Design the rod that carries a crank's motion to the shank of a walking robot's leg.

It links two parallel pins of 18 mm diameter, 150 mm apart. Each pin stands in a clevis whose slot is 9 mm wide, and a bridge closes the slot 15.5 mm from the pin's centre. Wrapped plain bushes, 18 bore x 20 outside x 8 long, are to be pressed into the rod.

The load is 9 kN, in pull and in push, at both ends of a swing of 115 degrees. That is at the drive's peak torque; at its rated torque the load there is 3 kN. It reverses with each step. The rod swings fast with the leg, so weight counts. Indoor use, dry. Yearly need: 200.

Push settles the thickness, not pull. A bar 16 wide and 8 thick has I = 16 x 8³ / 12 = 683 mm⁴ and, taken as pinned over 150 mm, buckles at 21 kN. At 6 mm thick it would buckle at 9 kN, which is the load itself. Eight millimetres also matches the bushes and leaves 0.5 mm on each side in the 9 mm slot.

The eyes are 29 mm across, which keeps them 1 mm clear of the clevis bridge. Beside the 20 mm bore, 9 x 8 mm of metal is left: 125 MPa at 9 kN. The waist sees 70 MPa. 7075-T6 bears both at about a third of steel's weight. As the load reverses, fatigue counts too, and it starts at the bore's edge, where the stress is about 2.3 times the mean. At the rated 3 kN that is 96 MPa, which the alloy endures for millions of steps. At 9 kN it is 290 MPa, which it bears as an occasional peak but not at every step.

The outline is flat and constant in thickness, so it is milled from plate, with both bores in the same clamping to hold their distance. The eyes run into the waist with large radii.

The part in OpenSCAD (millimetres):

```openscad
// Knee rod.

$fn = 96;

THIGH = 380;
KNEE_DRIVE = 230;  // down the thigh
LEAD_IN = 0.5;
PLATE = 8;
ROD_PIN_D = 18;
eps = 0.01;

length = THIGH - KNEE_DRIVE;
half = [
    [-14.5, 14.5, 14.4],
    [9, 14.5, 14],
    [26, 8, 30],
    [length - 26, 8, 30],
    [length - 9, 14.5, 14],
    [length + 14.5, 14.5, 14.4]
];

function xy(c) = [c[0], c[1]];
function unit(v) = v / norm(v);

// The points of an outline through corners (x, y, radius).
function outline(corners) = let (n = len(corners)) [
    for (k = [0 : n - 1])
        let (
            point = xy(corners[k]),
            radius = corners[k][2],
            into = unit(point - xy(corners[(k + n - 1) % n])),
            away = unit(xy(corners[(k + 1) % n]) - point),
            bend = atan2(cross(into, away), into * away),
            side = sign(bend) * radius,
            heading = atan2(into[1], into[0]),
            reach = radius * tan(abs(bend) / 2),
            centre = point - into * reach + side * [-into[1], into[0]],
            steps = ceil($fn * abs(bend) / 360)
        )
        for (i = [0 : steps])
            let (a = heading + bend * i / steps)
            centre + side * [sin(a), -cos(a)]
];

// A seat with a lead-in chamfer, along the z of its mouth.
module bore(diameter, depth) {
    r = diameter / 2;
    rotate_extrude()
        polygon([
            [0, -eps],
            [r + LEAD_IN + eps, -eps],
            [r, LEAD_IN],
            [r, depth + eps],
            [0, depth + eps]
        ]);
}

difference() {
    linear_extrude(PLATE)
        polygon(outline(concat(
            half,
            [for (i = [len(half) - 1 : -1 : 0]) [half[i][0], -half[i][1], half[i][2]]]
        )));
    for (x = [0, length])
        translate([x, 0, PLATE])
            rotate([180, 0, 0])
                bore(ROD_PIN_D + 2, PLATE);
}
```
